A wheel drive's tail slides up and down a fixed rod, pressed down by a coil spring. We want one part that serves at both ends of the rod: it carries a rubber end stop, and at the top it also seats the spring.

From the deck up: the tail's faces rest at 38 and 50 mm, and it may move 5 mm each way. The spring's upper seat is at 84 mm. The rod is a 10 mm hexagon, 80 mm long, with a 12 mm M6 stud below for the 8 mm deck and an M6 thread on top. The spring is 26 mm outside and 21.6 mm inside. The rubber ring is 20.2 x 11.8 mm, 4 mm thick.

The spring presses with up to 116 N, and a stop may take 350 N. 2,000 a year.

The stud settles the first size: 12 mm less the 8 mm deck leaves a 4 mm web under the rod. The rod's top is then at 4 + 80 = 84 mm, exactly the spring's seat.

The lower stop needs 38 - 5 - 4 = 29 mm of height. The upper cap, inverted with its flange's back at 88 mm, needs 88 - 50 - 5 - 4 = 29 mm as well. One part therefore fits both ends.

It is round throughout, so I turn it from 6061 bar. The 28 mm flange seats the 26 mm spring. The 19 mm barrel stands inside the spring with 1.3 mm of room all round. An 11.8 mm bore slips over the rod's corners, and a 6.6 mm hole passes the stud or the top screw.

The barrel's section is about 174 mm², so 350 N gives 2 N/mm².

The model, in CadQuery:

```python
"""Spring cap. One on each end of the rod: the upper seats the spring, and both carry a rubber stop."""

import cadquery as cq

CHASSIS_Z = 18
PLATE_T = 8
DECK_Z = CHASSIS_Z + PLATE_T
WHEEL_D = 140
AXLE_Z = WHEEL_D / 2
TRAVEL = 5
TAIL_T = 12
CAP_D = 19
CAP_BORE = 11.8
CAP_FLANGE_D = 28
CAP_FLANGE_T = 4
STOP_T = 4
CAP_H = AXLE_Z - TAIL_T / 2 - TRAVEL - STOP_T - DECK_Z
CLEAR = {3: 3.4, 4: 4.5, 5: 5.5, 6: 6.6, 8: 9}
LEAD_IN = 0.5


cap = (
    cq.Workplane("XY")
    .circle(CAP_FLANGE_D / 2)
    .extrude(CAP_FLANGE_T)
    .faces(">Z")
    .workplane()
    .circle(CAP_D / 2)
    .extrude(CAP_H - CAP_FLANGE_T)
    .faces(">Z")
    .workplane()
    .cboreHole(CLEAR[6], CAP_BORE, CAP_H - CAP_FLANGE_T)
    # every end rim but that of the screw hole
    .faces("<Z or >Z")
    .edges()
    .filter(lambda e: e.radius() > CAP_BORE / 2 - LEAD_IN)
    .chamfer(LEAD_IN)
)

result = cap
```
